A pool cleaner's body is two shell halves that meet along the middle, and at the hose end something must hold their necks together, in sun and chlorinated water. Along the tube's axis from the foot's centre, the closed neck is 57 mm in diameter from 297 to 306, with the body's end face at 297; leave 0.8 mm over its end for gate stubs. A tube with a 48.4 mm ledge passes through the middle, and a 58 mm collar fixed with its underside at 308.2 keeps the piece from sliding off; 30,000 are needed a year, each slipped on by hand along the axis.

Holding two half-round lips together calls for a closed hoop, and a plain ring slipped over them needs no fastener of its own. It is in view and in the sun, so it is moulded in ASA.

The underside is a socket, 57.6 mm wide narrowing to 57.2 mm, which keeps the halves within 0.25 mm of closed at their tip. Its mouth opens to 58.6 mm as a lead-in. The socket's roof lies at 306.8, clear of the gate stubs, and is 1.2 mm thick with a 49 mm hole for the ledge.

The ring runs from 297.2 to 308, which leaves 0.2 mm to the body and 0.2 mm to the collar, so it can't stop the collar from being clamped. Outside it is 64 mm across with 1 mm rounded edges. The ring has no undercut, so a simple two-plate mould makes it.

The model, in build123d:

```python
"""Neck ring."""

from build123d import *

PLAY = 0.3  # between mouldings that run or slide on each other
NECK_U = 297
LIP_R, LIP_U = 28.5, 306  # the shell's end, tucked under the neck ring
LAND_GAP = 0.2  # between the ring and the body's end face
LEDGE_R = 24.2
NECK_RING_R, NECK_RING_U = 32, 308
GATE_ROOM = 0.8  # under the neck ring, for the stubs of the shells' gates


def corners(section, *places):
    """The corners of a sketch that lie nearest to the places."""
    return [section.vertices().sort_by_distance(place)[0] for place in places]


with BuildPart() as ring:
    with BuildSketch(Plane.XZ) as section:
        low = NECK_U + LAND_GAP
        Polygon((LIP_R + 0.8, low), (NECK_RING_R, low), (NECK_RING_R - 0.8, NECK_RING_U), (LEDGE_R + PLAY, NECK_RING_U), (LEDGE_R + PLAY, LIP_U + GATE_ROOM), (LIP_R + 0.1, LIP_U + GATE_ROOM), (LIP_R + PLAY, low + 0.8), align=None)
        fillet(section.vertices().sort_by(Axis.X)[-2:], 1)
        fillet(corners(section, (LIP_R, LIP_U + GATE_ROOM)), 0.5)
    revolve(axis=Axis.Z)

result = ring.part
```
